Each leg of a robot's front fork ends in a piece that holds the wheel's axle. The wheel must come out downwards once its nuts are loosened.

Measured from the axle's centre:
- The leg is a steel tube, 22.2 mm outside and 17.4 mm inside. Its end is 21 mm above the axle.
- The axle is 8 mm across. A spacer, 18 mm across, presses on the inner face, which lies 3.2 mm inside the tube's centre line.
- On the outside come an M8 washer and a lock nut at 15 N m. They need the outer face to be no more than 5 mm outside the tube's centre line.

Over a sill each leg carries 280 N upwards and 90 N backwards. Two a year, permanently fixed to the legs.

Flat plate does the whole job: S355, 6.35 mm thick, cut by laser and welded to the leg. Centred on the tube, the plate puts its inner face 3.2 mm inside the centre line, as the spacer needs.

A tang 15.8 mm wide and 15 mm long goes up into the tube. Its diagonal is 17.0 mm against a bore of 17.4, so it centres itself. The shoulders are as wide as the tube and meet its end, which gives the weld an edge to follow.

The 8.2 mm slot is open at the bottom. The robot's weight presses the axle into its closed end, and the nut keeps the wheel from dropping when the robot is lifted. At 15 N m the nut pulls about 15 / (0.2 x 0.008) = 9.4 kN. The 24 mm round end gives washer and spacer a full seat on both sides of the slot.

CAD program (build123d, mm):

```python
"""Dropout. Its origin is on the axle; the tang goes into the leg."""

from build123d import *

PLATE = 6.35
WHEEL_R = 205
LEG_D = 22.225
Z_LEG = 226
DROPOUT_D, TANG, TANG_LONG = 24, 15.8, 15
AXLE_D = 8

shoulder = Z_LEG - WHEEL_R
with BuildPart() as dropout:
    with BuildSketch():
        Circle(DROPOUT_D / 2)
        Rectangle(LEG_D, shoulder, align=(Align.CENTER, Align.MIN))
        Rectangle(TANG, shoulder + TANG_LONG, align=(Align.CENTER, Align.MIN))
        with Locations((0, -DROPOUT_D / 2)):
            SlotCenterToCenter(DROPOUT_D, AXLE_D + 0.2, rotation=90, mode=Mode.SUBTRACT)
    extrude(amount=PLATE)

result = dropout.part
```
